When the drone lands drifting, 100 N of drag on the right main foot, 246 mm below the middle of its socket, bends the leg backwards with about 25 N m. The socket is bolted to the rear of a thin plywood frame, which is weak in that direction. The right side plate of the battery bay, 3 mm plywood, meets the frame at a right angle and is stiff in its plane. Lead the moment into it.

Datum: the inside corner of the two plates, and the top of the bay's floor. Two M3 socket bolts come through the frame, 12.1 mm from the side plate at height 11.6, and 7.3 mm from it at height 50.9. The side plate is solid for 44 mm ahead of the frame. A circuit board, 10 to 12 mm above the floor, stops 6 mm from the side plate and 8 mm from the frame. 80 a year.

An angle in the corner does it: one leg under the two socket bolts, the other flat on the side plate. Standard 40 x 20 x 3 mm aluminium section has the right proportions, so the piece is a 58 mm length of bought stock, sawn, drilled and tapped in a jig.

The 20 mm leg lies on the frame and takes both bolts in 3.2 mm holes. The 40 mm leg uses nearly all of the solid wood. Its 40 x 58 mm face is bonded, and the 25 N m twists that bond in its own plane: 25,000 x 35.2 / 960,000 = 0.9 MPa at the corners, which glue on plywood can bear.

Two M3 threads in the long leg, 30 mm ahead of the frame, take screws from outside the plate. They press the joint together while it cures and guard it against peeling. At 3 mm thick, the angle leaves the circuit board about 3 mm. The lower screw points at the board's edge, so both are M3 x 8 on 0.5 mm washers: their ends stand 1.4 mm out of the angle and leave the board 1.5 mm. An M3 x 10 would hit it.

The model, in build123d:

```python
"""Right leg angle. Its corner is at x = y = 0, the short leg runs inboard along -x and the long one forward along +y; z is up, and the top of the bay's floor lies at z = -85."""

from build123d import *

FIT = 0.1  # bond line or play between cut pieces, and in a sintered seat that is milled to size
PLY = 3
PLATE = 3
BAY_REAR_Y = 809
SIDE_X = 54
LEG_SOCKET = (36, 18, 40)
LEG_BOLTS = (28, 28)
MAIN_LEG_TOP = (32, -38)
MAIN_LEG_SPLAY = 38
LEG_ANGLE, LEG_ANGLE_Z = (20, 40), (-83, -25)  # flange on the bay's rear frame and web on the side plate; lower and upper end
ANGLE_SCREW_Y, ANGLE_SCREW_Z = BAY_REAR_Y - 30, (-73, -35)


def facing(origin, way, x_dir=None):
    """A place whose z points that way."""
    return Plane(origin=origin, x_dir=x_dir, z_dir=way).location


def boss(d, zs, at=Location(), mode=Mode.ADD):
    """Adds or cuts a round along the z of a place."""
    add(at * Solid.make_cylinder(d / 2, zs[1] - zs[0], Plane((0, 0, zs[0]))), mode=mode)


def bore(d, zs, at=Location(), lead=0):
    """Cuts a hole, with a lead-in at its first end if asked."""
    boss(d, zs, at, Mode.SUBTRACT)
    if lead:
        add(at * Solid.make_cone(d / 2 + lead, d / 2 - lead, 2 * lead, Plane((0, 0, zs[0]))), mode=Mode.SUBTRACT)


def spanwise(y, z, x=0):
    """A place whose z points along +x and whose x points along +y."""
    return facing((x, y, z), (1, 0, 0), (0, 1, 0))


LEG_AXIS = LEG_SOCKET[1] / 2
MAIN_LEG = Pos(MAIN_LEG_TOP[0], BAY_REAR_Y + PLY + PLATE + LEG_AXIS, MAIN_LEG_TOP[1]) * Rot(0, -MAIN_LEG_SPLAY, 0)
LEG_BOLT_AT = [(sx * LEG_BOLTS[0] / 2, -LEG_SOCKET[2] / 2 + sz * LEG_BOLTS[1] / 2) for sx in (1, -1) for sz in (1, -1)]


def leg_bolts(*legs):
    points = [(leg * Pos(x, 0, z)).position for leg in legs for x, z in LEG_BOLT_AT]
    return [(p.X, p.Z, 3.4) for p in points]


def under_angle(x):
    return SIDE_X - LEG_ANGLE[0] < abs(x) < SIDE_X


ANGLE_BOLTS = [facing((SIDE_X - FIT - x, 0, z), (0, 1, 0)) for x, z, _ in leg_bolts(MAIN_LEG) if under_angle(x)]
ANGLE_SCREWS = [spanwise(BAY_REAR_Y - ANGLE_SCREW_Y, z) for z in ANGLE_SCREW_Z]


def make_left_leg_angle():
    """Lies in the corner of side plate and rear frame, under two of the leg socket's bolts. It leads the drag of a foot into the side plate's face."""
    with BuildPart() as angle:
        with BuildSketch(Plane.XY.offset(LEG_ANGLE_Z[0])):
            Rectangle(LEG_ANGLE[0], PLATE, align=Align.MIN)
            Rectangle(PLATE, LEG_ANGLE[1], align=Align.MIN)
        extrude(amount=LEG_ANGLE_Z[1] - LEG_ANGLE_Z[0])
        for place in ANGLE_BOLTS:
            bore(3.2, (0, PLATE), place)
        for place in ANGLE_SCREWS:
            bore(3, (0, PLATE), place)  # M3
    return angle.part


piece = make_left_leg_angle()

with BuildPart() as part:
    add(mirror(piece, Plane.YZ, mode=Mode.PRIVATE))

result = part.part
```
